One quarter of a rotary toolholder tray needs a floor that holds eleven plastic inserts. Distances are from the hub's axis, along the two arms that bound the quarter.

- Supports underneath: arms 20 mm wide on the boundary lines, rim tubes from 320 to 340 mm, and two strips on edge at 116.5 and 223.5 mm from one arm.
- The hub in the corner is 68 mm in diameter.
- Neighbouring quarters meet over the arms and share one weld there.
- Inserts are 103 x 74 mm and stand on both sides of an opening 80 mm wide. Their hooks catch 2.5 mm below the top surface.
- Sockets hang through the opening, up to 54 mm across. Inserts in a full row must not wander more than 5 mm.
- Load: 27 N on each insert.
- Powder-coated, 0.08 mm a side. Coolant drips.
- Quantity: 4,000 a year.

Long slots suit the inserts better than eleven separate openings: they need fewer cuts and let coolant through. Three slots, 80 mm wide, are centred 63, 170 and 277 mm from the arm. The 107 mm pitch leaves 4 mm between inserts and puts each 27 mm web over a strip.

Two slots are 280 mm long and take four inserts. Their ends stop the outer sockets after 2 to 4 mm. Beside the hub a fourth insert would hit the sleeve, so a 5 mm bridge ends that row after three.

The sheet is 2 mm S355, which leaves 0.5 mm between its underside and the hooks for powder. It is laser-cut flat, with 2 mm radii at the slot corners. The edges stop 2 mm short of the arms' centre lines, so one seam in the 4 mm gap joins two decks and the arm. Five 8 mm holes take plug welds over the rim. The hub's cut-out leaves 4 mm of clearance.

The part in FreeCAD (millimetres):

```python
"""Deck. One quarter's plate with three slots; the origin is on the hub's axis."""

import FreeCAD as App
import Part
from FreeCAD import Vector

FRAME = 680
TUBE_W = 20
RIM_CENTRE = (FRAME - TUBE_W) / 2
SHEET = 2
CORNER_R = 2
ROW_PITCH, ROW_X, ROW_Y = 107, 170, -167
ROWS_X = [ROW_X + i * ROW_PITCH for i in (-1, 0, 1)]
DECK_W, DECK_L, DECK_GAP = 333, 336, 4  # one seam in the gap joins two decks to their arm
SLOT_W, SLOT_L, SHORT_SLOT_L = 80, 280, 264  # the ends stop the sockets of a full row
STOP_Y, STOP_W = -98.5, 5  # a bridge keeps the short row away from the hub
HUB_CUT_R = 38
DECK_PLUG_D, DECK_PLUGS = 8, 5  # plug-weld holes over the rim

deck = Part.makeBox(DECK_W, DECK_L, SHEET, Vector(DECK_GAP / 2, -DECK_GAP / 2 - DECK_L, 0))
deck = deck.cut(Part.makeCylinder(HUB_CUT_R, SHEET))

slots = [
    Part.makeBox(SLOT_W, length, SHEET, Vector(x - SLOT_W / 2, ROW_Y - SLOT_L / 2, 0))
    for x, length in zip(ROWS_X, (SHORT_SLOT_L, SLOT_L, SLOT_L))
]
stop = Part.makeBox(
    SLOT_W, STOP_W, SHEET, Vector(ROWS_X[0] - SLOT_W / 2, STOP_Y - STOP_W / 2, 0)
)
slots[0] = slots[0].cut(stop)
for slot in slots:
    deck = deck.cut(slot)

# all upright edges
corners = [e for e in deck.Edges if e.BoundBox.ZLength > SHEET / 2]
deck = deck.makeFillet(CORNER_R, corners)

for i in range(DECK_PLUGS):
    x = ROW_X + (i - (DECK_PLUGS - 1) / 2) * ROW_PITCH / 2
    deck = deck.cut(Part.makeCylinder(DECK_PLUG_D / 2, SHEET, Vector(x, -RIM_CENTRE, 0)))

result = deck
Part.show(result)
```
